Design the holder for a small drone's flight cell. It hangs under a flat metal plate. Take the centre of the plate's underside as datum, with y to the rear.

Cells vary from 10.3 x 6.3 to 11.5 x 7.3 mm in section, lying flat and fore-and-aft. The pilot pushes one in from behind, by hand and without a strap, and it must stay in through crashes. In a hard landing the cell loads the holder with 5.3 N.

The plate offers M1.4 threads at (±8.5, ±8.5). Two screw heads, 2.5 mm across and 0.5 mm high, stand under it at (0, ±18.03), and the cell must not rub on them. Motor leads loop down to 2.8 mm below the plate near (±4, ±13). Two 1.3 mm battery leads come down at (-11, 6) and (-13.3, 4.3); a tug on them must not reach their solder joints. We build 3,000 a year.

The cells differ by a millimetre or more each way, so the holder itself must be the spring. TPU does that, and 3,000 a year justifies a mould.

The sleeve is 8 mm long. Its bore is 11.4 x 7.3 mm at the corners, but the floor bows in 1.6 mm and each wall 0.85 mm. That leaves about 9.7 x 5.7 mm across the middle, so even the smallest cell is squeezed by 0.6 mm. A 30 degree lead-in at the rear opens the bow for the cell's end.

The roof's underside lies 3 mm below the plate, which clears the motor leads. It is a 1 mm skin, hollow above, with a rim and a spine. The spine ends in two pads with wells over the screw heads, and their ramps guide the cell past. Four ears take the screws. A lug with two slit holes guides the battery leads. It cannot take their pull: the holes are 1.3 mm, the leads' own size, so they have no squeeze, and the lug is a free tongue of TPU only 1 mm thick. So a 2.5 mm cable tie binds both leads to the plate, and a tug ends there. It goes round the plate's 2.3 mm wide outer strut near (-16.5, 9.5), just behind the window they come down through. The leads lie along the strut's underside, so the tie crosses and squeezes them; at the window's own edge the lug would be in its way. It is pulled tight once the holder is screwed on and the leads are in the lug, with a little slack left toward the solder joints.

The part in CadQuery (millimetres):

```python
"""Battery cradle."""

from math import atan2, degrees, hypot, radians, sqrt, tan
import cadquery as cq

DRAFT = 1  # degrees, on moulded walls
M14_CLEAR = 1.5
PATTERN = 25.5  # whoop board pattern, turned 45 degrees
POST = PATTERN / sqrt(2)
SLEEVE = (11.4, 7.3, 1, 1.6, 2)  # 450 mAh stick cells, 10.3 x 6.3 to 11.5 x 7.3
SLEEVE_L, SIDE_BOW, SLEEVE_CORNER, SLEEVE_LEAD, SLEEVE_LEAD_L = 8, 0.85, 0.4, 30, 5
CRADLE_WALL, CRADLE_ROOF, SPINE_W = 1, 3, 1.2  # the roof keeps the cell clear of screw heads and motor leads
CRADLE_XY, CRADLE_EAR_D, LEAD_LUG_W, LEAD_SLIT = 8.5, 4.4, 3.3, 0.9
CRADLE_HOLES = [(sx * CRADLE_XY, sy * CRADLE_XY) for sx in (1, -1) for sy in (1, -1)]
PAD_D, PAD_RAMP, HEAD_WELL_D, HEAD_WELL = 4, 32, 2.7, 0.6  # the ramp guides the cell's end over a pad
BATTERY_PADS = [(-11, 6), (-13.3, 4.3)]  # plus, minus
BATTERY_LEAD_D = 1.3


def sleeve_bore(width, height, bow):
    """The section that grips the cell; y = 0 is the roof's underside."""
    half = width / 2
    return (
        cq.Sketch()
        .segment((-half, 0), (half, 0))
        .arc((half, 0), (half - SIDE_BOW, -height / 2), (half, -height))
        .arc((half, -height), (0, bow - height), (-half, -height))
        .arc((-half, -height), (SIDE_BOW - half, -height / 2), (-half, 0))
        .assemble()
        .vertices()
        .fillet(SLEEVE_CORNER)
    )


def lug(start, end, diameter):
    """A round-ended plate between two centres."""
    (x0, y0), (x1, y1) = start, end
    return (
        cq.Workplane("XY")
        .center((x0 + x1) / 2, (y0 + y1) / 2)
        .slot2D(hypot(x1 - x0, y1 - y0) + diameter, diameter, degrees(atan2(y1 - y0, x1 - x0)))
        .extrude(-CRADLE_WALL)
    )


def cradle(width, height, floor, bow, middle):
    """Hangs below z = 0, the plate's underside: a ribbed roof on four screws of its own, and under it the sleeve, which the cell enters from behind.
    Two pads cap the stack screws' heads, and a lug guides the two battery leads; a cable tie round the plate's strut takes their pull."""
    depth = CRADLE_ROOF + height + floor
    lean = 2 * depth * tan(radians(DRAFT))
    mouth = cq.Workplane("XZ", origin=(0, middle + SLEEVE_L / 2, -CRADLE_ROOF))
    posts = [(0, -POST), (0, POST)]

    # spine and pads, with ramped ends
    slope = tan(radians(PAD_RAMP))
    top = POST + PAD_D / 2 + CRADLE_WALL / slope
    bottom = top - CRADLE_ROOF / slope
    ramps = (
        cq.Workplane("YZ")
        .polyline([(-top, 0), (top, 0), (bottom, -CRADLE_ROOF), (-bottom, -CRADLE_ROOF)])
        .close()
        .extrude(PAD_D, both=True)
    )
    part = (
        cq.Workplane("XY")
        .rect(SPINE_W, 2 * POST)
        .extrude(-CRADLE_ROOF)
        .union(cq.Workplane("XY").pushPoints(posts).circle(PAD_D / 2).extrude(-CRADLE_ROOF))
        .intersect(ramps)
    )

    # sleeve and roof
    sleeve = (
        cq.Workplane("XY")
        .center(0, middle)
        .rect(width + 2 * CRADLE_WALL + lean, SLEEVE_L)
        .extrude(-depth, taper=DRAFT)
        .faces("<Z")
        .edges("|Y")
        .fillet(CRADLE_WALL + SLEEVE_CORNER)
    )
    tray = cq.Workplane("XY").rect(SLEEVE[0] + 2 * CRADLE_WALL, 2 * CRADLE_XY).extrude(-CRADLE_ROOF)
    part = part.union(sleeve).union(tray)

    # screw ears and lead lug
    for x, y in CRADLE_HOLES:
        part = part.union(lug((0.6 * x, 0.6 * y), (x, y), CRADLE_EAR_D))
    for start, end in zip([(-CRADLE_XY, CRADLE_XY), *BATTERY_PADS], BATTERY_PADS):
        part = part.union(lug(start, end, LEAD_LUG_W))
    part = part.cut(cq.Workplane("XY").pushPoints(BATTERY_PADS).circle(BATTERY_LEAD_D / 2).extrude(-CRADLE_WALL))
    for x, y in BATTERY_PADS:
        part = part.cut(
            cq.Workplane("XY", origin=(x, y, 0))
            .transformed(rotate=(0, 0, 135))
            .center(LEAD_LUG_W / 2, 0)
            .rect(LEAD_LUG_W, LEAD_SLIT)
            .extrude(-CRADLE_WALL)
        )

    # pockets either side of the spine
    pockets = (
        cq.Workplane("XY")
        .rect(SLEEVE[0], 2 * (CRADLE_XY - CRADLE_WALL))
        .extrude(CRADLE_WALL - CRADLE_ROOF)
        .union(
            cq.Workplane("XY")
            .center(0, middle)
            .rect(width + lean, SLEEVE_L - 2 * CRADLE_WALL)
            .extrude(CRADLE_WALL - CRADLE_ROOF)
        )
        .cut(cq.Workplane("XY").rect(SPINE_W, 2 * POST).extrude(-CRADLE_ROOF))
    )
    part = part.cut(pockets)

    # head wells and screw holes
    part = part.cut(cq.Workplane("XY").pushPoints(posts).circle(HEAD_WELL_D / 2).extrude(-HEAD_WELL))
    part = part.cut(cq.Workplane("XY").pushPoints(CRADLE_HOLES).circle(M14_CLEAR / 2).extrude(-CRADLE_WALL))

    part = part.cut(mouth.placeSketch(sleeve_bore(width, height, bow)).extrude(SLEEVE_L, taper=DRAFT / 2))

    # lead-in, from a rounded mouth to a sharp-cornered end
    narrowing = 2 * SLEEVE_LEAD_L * tan(radians(SLEEVE_LEAD))
    rim = cq.Sketch().rect(width, height).vertices().fillet(SLEEVE_CORNER)
    end = cq.Sketch().rect(width - narrowing, height - narrowing)
    lead_in = (
        mouth.center(0, -height / 2)
        .placeSketch(rim, end.moved(cq.Location(cq.Vector(0, 0, SLEEVE_LEAD_L))))
        .loft()
    )
    return part.cut(lead_in)


result = cradle(*SLEEVE)
```
